- Upright burning chamber of an exhaust gas abatement unit. Waste gas sinks through it, past two natural gas flames, into a horizontal pipe. 100 a year.
- Datum: the horizontal pipe's axis, z = 0. Angles run anticlockwise from above, with 0° downstream.
- Below: pipe 114.3 mm outside, with a 100 mm opening on top.
- Above: a flange with a socket of 116.1 mm bore from z 374 to 382, then a 102.3 mm bore.
- Two igniter bosses at 0° and 270° and a sight tube at 135°, all at z 105, with 24.5 mm spigots.
- Two sensor bosses at 45° and 330°, z 75, with 15.5 mm spigots.
- An air scoop, a plate 102 mm wide, stands across the bore up to z 88.
- Wall at up to an estimated 430 °C; hydrides, hydrogen, steam and silica dust inside. It is brushed out from above.
- It carries the inlet head, with 3 kg hung on each of two inlets 158 mm off the axis.

Everything round this chamber suits 4 in pipe: 114.3 mm outside enters the flange's socket, and a 6 mm wall gives a 102.3 mm bore that runs flush into the flange and takes the 102 mm scoop. With no step at that joint, dust finds no ledge there. One loaded inlet adds only 29.4 × 0.158 = 4.6 N m, which is slight for such a pipe.

I use 316L, which welds to its neighbours, resists the wet products and stands 430 °C.

The pipe is sawn, and its lower end is milled to sit on the horizontal pipe. Both pipes have the same diameter, so a full cope would run down each side to a feather edge. I end it at z 26, where the ears still have their whole 6 mm for the weld. From there to the top it measures 356 mm.

Three 25 mm holes and two of 16 mm, drilled in a jig, give the spigots 0.25 mm all round. The jig matters most for the igniters, whose bosses must stand square at 90° to each other.

The model, in OpenSCAD:

```openscad
// Riser. Coped to sit on the main pipe, whose axis passes through its origin.

$fn = 192;

PIPE_D = 114.3;
PIPE_WALL = 6;
BORE_R = PIPE_D / 2 - PIPE_WALL;
PIPE_Z = 130;
COPE_EARS = 26;
SENSOR_HOLE = 16;
BRANCH_HOLE = 25;
SENSOR_Z = 205;
SIGHT_ANGLE = 135;
PROBE_ANGLE = 45;
RISER_LIMIT_ANGLE = 330;  // where the flames pass down and the wall is hottest
IGNITER_Z = 235;
IGNITER_ANGLES = [270, 0];
FLANGE_Z = 504;
RISER_SOCKET = 8;
eps = 0.01;

// [angle, height over the unit's underside, diameter]; the main pipe's axis lies PIPE_Z over it
RISER_HOLES = [
    for (angle = [IGNITER_ANGLES[0], IGNITER_ANGLES[1], SIGHT_ANGLE])
        [angle, IGNITER_Z, BRANCH_HOLE],
    for (angle = [PROBE_ANGLE, RISER_LIMIT_ANGLE])
        [angle, SENSOR_Z, SENSOR_HOLE]
];

module sleeve(outer, inner, long) {
    difference() {
        cylinder(d = outer, h = long);
        translate([0, 0, -eps])
            cylinder(d = inner, h = long + 2 * eps);
    }
}

module riser() {
    difference() {
        translate([0, 0, COPE_EARS])
            sleeve(PIPE_D, 2 * BORE_R, FLANGE_Z + RISER_SOCKET - PIPE_Z - COPE_EARS);

        // the main pipe
        rotate([0, 90, 0])
            cylinder(d = PIPE_D, h = 2 * PIPE_D, center = true);

        for (hole = RISER_HOLES)
            translate([0, 0, hole[1] - PIPE_Z])
                rotate([0, 90, hole[0]])
                    cylinder(d = hole[2], h = PIPE_D);
    }
}

riser();
```
